Two of these carry a sideboard, one near each end, so we need 4,000 a year. Each stands front to back under the bottom board. Measure down from that board's underside and along from mid-depth.

The floor is 99 mm down. Bought levelling glides go underneath: an M6 x 20 stud, and an insert for an 8 mm hole with a 16 mm collar. Foot and collar take up 4 mm. The bottom board is 18 mm thick and gives 4 x 40 mm screws from above at ±40 and ±120, and 8 mm dowels at ±160, which stand 18 mm out of its underside.

A cross rail butts against the inner face at mid-depth, with cam bolts 17.5 and 77.5 mm down and 8 mm dowels 37.5 and 57.5 mm down. The bolts take 5 mm holes and go 11 mm in; the dowels go 12 mm in.

Each leg may carry 800 N. Skirting limits it to 213 mm behind mid-depth; the board's front edge is at 225. It is painted green and kicked now and then.

Pine, with the grain along the leg, suits this part because the screws from above enter side grain, where they hold well. The leg is 420 mm long and 95 mm high. It ends 210 mm behind mid-depth, clear of the skirting.

A thickness of 20 mm leaves 7 mm behind the 13 mm holes for the cross rail. It also gives the 16 mm glide collars a flat seat between the 2 mm edge radii.

The glides sit at ±194 mm, close to the ends, because a long stance resists tipping. Their bores are 21 mm deep, so the stud can be screwed right in. Screw pilots are 24 mm deep, for the 22 mm of screw that passes the bottom board.

Each leg is routed from planed board and rounded all round to survive kicks. The edge holes are bored in a jig, then it is sealed and painted.

CAD program (FreeCAD, mm):

```python
"""Leg.

The origin is the leg's centre, 47.5 mm below the bottom board's underside.
Z points up, and the cross rail butts against the +X face.
"""

import FreeCAD as App
import Part
from FreeCAD import Vector

BOARD = 18
LEG_L = 420
LEG_T = 20
LEG_H = 95
LEG_R = 2
GLIDE_Y = 194
STUD_L = 20
INSERT_D = 8
DOWEL_Y = 160
LEG_SCREW_YS = (-120, -40, 40, 120)
BASE_CAM_ZS, BASE_DOWEL_ZS = (-30, 30), (-10, 10)
FACE_BORE = 13
DOWEL_D, DOWEL_L, DOWEL_IN = 8, 30, 12
BOLT_PILOT = 5
PILOT = 2.8
LONG_SCREW = 40
EDGE_BORE = DOWEL_L - DOWEL_IN + 1
LONG_PILOT = LONG_SCREW - BOARD + 2
BOTH = (-1, 1)

leg = Part.makeBox(LEG_T, LEG_L, LEG_H, Vector(-LEG_T / 2, -LEG_L / 2, -LEG_H / 2))
leg = leg.makeFillet(LEG_R, leg.Edges)

top, bottom, face = LEG_H / 2, -LEG_H / 2, LEG_T / 2
up, down, inward = Vector(0, 0, 1), Vector(0, 0, -1), Vector(-1, 0, 0)

holes = [
    Part.makeCylinder(DOWEL_D / 2, EDGE_BORE, Vector(0, s * DOWEL_Y, top), down)
    for s in BOTH
]
holes += [
    Part.makeCylinder(PILOT / 2, LONG_PILOT, Vector(0, y, top), down)
    for y in LEG_SCREW_YS
]

holes += [
    Part.makeCylinder(BOLT_PILOT / 2, FACE_BORE, Vector(face, 0, z), inward)
    for z in BASE_CAM_ZS
]
holes += [
    Part.makeCylinder(DOWEL_D / 2, FACE_BORE, Vector(face, 0, z), inward)
    for z in BASE_DOWEL_ZS
]

holes += [
    Part.makeCylinder(INSERT_D / 2, STUD_L + 1, Vector(0, s * GLIDE_Y, bottom), up)
    for s in BOTH
]

result = leg.cut(holes)
Part.show(result)
```
